Behind a servo motor's housing, this shield carries the rear bearing and the encoder. Datum: shaft axis and the housing's rear face; z rearward; mm.
- Housing: bore 54, clear back from z = -5.5; outline 60 across four 39 flats, hollow corners of radius 5; M3 screws pass at (-27, 16.5) and its quarter turns
- Bearing 28 x 8, z = -7 to 1: slides along z but must not turn; 72 N across
- Wave washer, 27 diameter, in a 1.5 space behind the bearing; up to 112 N
- Encoder carrier stands at z = 6: spigot 17.9, 2 long; M3 screws at x = ±20
- Encoder cover also at z = 6: bore 53, 5.5 deep; M3 screws from behind at (27, 16.5) and quarter turns
- An 8 mm shaft stub passes through
- Both joints keep out water jets
- Yearly need: 20,000

The bearing, encoder and both joints must share one axis. One A380 die casting carries them all, and the lathe finishes their seats in two chuckings.

The plate is 6 mm thick. In front it has a 54 mm spigot and a 33 mm hub round the bearing; behind, a 53 mm ring for the cover. Both spigots are turned 0.03 mm small, with grooves for 1.5 mm O-rings.

The bearing seat is 28.02 mm, so the ring slides under the washer. An O-ring groove at mid-bearing, z = -3, stops it turning. The seat's floor at z = 2.5 leaves the washer its 1.5 mm, and 3.5 mm of metal behind. The 18 mm centre hole is also the encoder's pilot.

Four kidney pockets core out the thick ring between hub and spigot. The ribs between them are about 6 mm wide, and two of them take the carrier's screws.

The part in CadQuery (millimetres):

```python
"""Rear shield."""

from math import cos, radians, sin

import cadquery as cq

FRAME = 60
FLANGE_L = 8.5
HOUSING_L = 87.5
SHIELD_L = 6
HOUSING_X = FLANGE_L
SHIELD_X = HOUSING_X + HOUSING_L
FLAT_W, HOLLOW_R, EDGE_R = 39, 5, 2  # four flats; the corners between them are hollow, to reach the mounting bolts
SCREW_OUT, SCREW_ACROSS = 27, 16.5  # the body screws stand round the axis like a pinwheel
M3 = 3
M3_CLEAR = 3.4
LEAD_IN = 0.5
STOCK = 0.4  # left on cast faces that are machined
RIM_DRAFT = 1
DRAFT_IN = 3
CAST_R = 0.8
STATOR_D = 54
COVER_BORE = 53
SPIGOT_L, SPIGOT_PLAY = 5, 0.03
GLAND_W = 2
GLAND_DEPTH = 1.15
GLAND_FROM_FACE = 1.5
REAR_BEARING = (12, 28, 8)
REAR_BEARING_X = 89
WAVE_GAP = 1.5
CREEP_RING_X = REAR_BEARING_X + REAR_BEARING[2] / 2  # an O-ring in the sliding seat keeps the outer ring from turning
SHIELD_HUB_D, SHIELD_BORE, SHIELD_RING_BORE = 33, 18, 48
SHIELD_POCKETS, SHIELD_POCKET_R, SHIELD_POCKET_W, SHIELD_POCKET_ARC = 4, 20.9, 6.6, 54
SHIELD_FLOOR = REAR_BEARING_X + REAR_BEARING[2] + WAVE_GAP - SHIELD_X
BEARING_FIT = 0.01
CARRIER_EAR_PCD = 40


def level(z):
    return cq.Workplane("XY", origin=(0, 0, z))


def revolved(*points):
    """A profile through (radius, z) points, revolved about Z."""
    return cq.Workplane("XZ").polyline(points).close().revolve(360, (0, 0, 0), (0, 1, 0))


def spigot(bore, face, length, way):
    """A spigot that stands on a face and runs from it along way, with its O-ring groove."""
    r, root, end = (bore - SPIGOT_PLAY) / 2, bore / 2 - GLAND_DEPTH, face + way * length
    near, far = face + way * GLAND_FROM_FACE, face + way * (GLAND_FROM_FACE + GLAND_W)
    return revolved((0, face), (r, face), (r, near), (root, near), (root, far), (r, far),
                    (r, end - way * LEAD_IN), (r - LEAD_IN, end), (0, end))


def pinwheel(hand):
    """The four body screws: hand -1 for those of flange and shield, 1 for those of the cover."""
    x, y = hand * SCREW_OUT, SCREW_ACROSS
    return [(x, y), (-y, x), (-x, -y), (y, -x)]


def body_outline(across=FRAME):
    """The section that housing, shield and the back of the flange share."""
    a, f = across / 2, FLAT_W / 2
    return (
        cq.Sketch()
        .polygon([(a, -f), (a, f), (f, f), (f, a), (-f, a), (-f, f), (-a, f),
                  (-a, -f), (-f, -f), (-f, -a), (f, -a), (f, -f), (a, -f)])
        .vertices(">X or <X or >Y or <Y")
        .fillet(EDGE_R)
        .reset()
        .vertices(cq.selectors.BoxSelector((-f - 0.1, -f - 0.1, -1), (f + 0.1, f + 0.1, 1)))
        .fillet(HOLLOW_R)
        .reset()
    )


def kidney_pocket(z, floor, radius, width, arc):
    """A drafted pocket, centred on the X axis, that cores out a thick ring."""
    c, s = cos(radians(arc / 2)), sin(radians(arc / 2))
    inner, outer = radius - width / 2, radius + width / 2
    return (
        level(z)
        .moveTo(outer * c, -outer * s)
        .threePointArc((outer, 0), (outer * c, outer * s))
        .tangentArcPoint((inner * c, inner * s), relative=False)
        .threePointArc((inner, 0), (inner * c, -inner * s))
        .tangentArcPoint((outer * c, -outer * s), relative=False)
        .close()
        .extrude(floor - z, taper=DRAFT_IN)
        .faces(">Z")
        .edges()
        .fillet(CAST_R)
    )


seat, bore, ring, hub_end = REAR_BEARING[1] / 2 + BEARING_FIT, SHIELD_BORE / 2, SHIELD_RING_BORE / 2, REAR_BEARING_X - SHIELD_X
gland, gland_r = CREEP_RING_X - SHIELD_X, REAR_BEARING[1] / 2 + GLAND_DEPTH
ring_end = SHIELD_L + SPIGOT_L

# the cast rim, faced on both sides
shield = (
    level(-STOCK)
    .placeSketch(body_outline())
    .extrude(SHIELD_L + 2 * STOCK, taper=RIM_DRAFT)
    .intersect(cq.Workplane("XY").box(2 * FRAME, 2 * FRAME, SHIELD_L, centered=(True, True, False)))
)

# spigot and bearing hub in front, a ring for the cover behind
shield = (
    shield
    .union(spigot(STATOR_D, 0, SPIGOT_L, -1))
    .union(level(hub_end).circle(SHIELD_HUB_D / 2).extrude(-hub_end))
    .union(spigot(COVER_BORE, SHIELD_L, SPIGOT_L, 1))
)

# the sliding seat of the bearing, the encoder's pilot and the face that the encoder stands on
shield = shield.cut(
    revolved((0, hub_end), (seat + LEAD_IN, hub_end), (seat, hub_end + LEAD_IN),
             (seat, gland - GLAND_W / 2), (gland_r, gland - GLAND_W / 2),
             (gland_r, gland + GLAND_W / 2), (seat, gland + GLAND_W / 2), (seat, SHIELD_FLOOR),
             (bore, SHIELD_FLOOR), (bore, SHIELD_L - LEAD_IN), (bore + LEAD_IN, SHIELD_L), (ring, SHIELD_L),
             (ring, ring_end + 1), (0, ring_end + 1))
)

# pockets between hub and spigot, with a rib on the X axis
pocket = kidney_pocket(-SPIGOT_L - STOCK, SHIELD_FLOOR, SHIELD_POCKET_R, SHIELD_POCKET_W, SHIELD_POCKET_ARC)
for i in range(SHIELD_POCKETS):
    shield = shield.cut(pocket.rotate((0, 0, 0), (0, 0, 1), (i + 0.5) * 360 / SHIELD_POCKETS))

shield = (
    shield
    .copyWorkplane(level(ring_end))
    .pushPoints(pinwheel(-1))
    .hole(M3_CLEAR)
    .copyWorkplane(level(ring_end))
    .pushPoints(pinwheel(1))
    .hole(M3)
    .copyWorkplane(level(ring_end))
    .pushPoints([(CARRIER_EAR_PCD / 2, 0), (-CARRIER_EAR_PCD / 2, 0)])
    .hole(M3)
)

result = shield
```
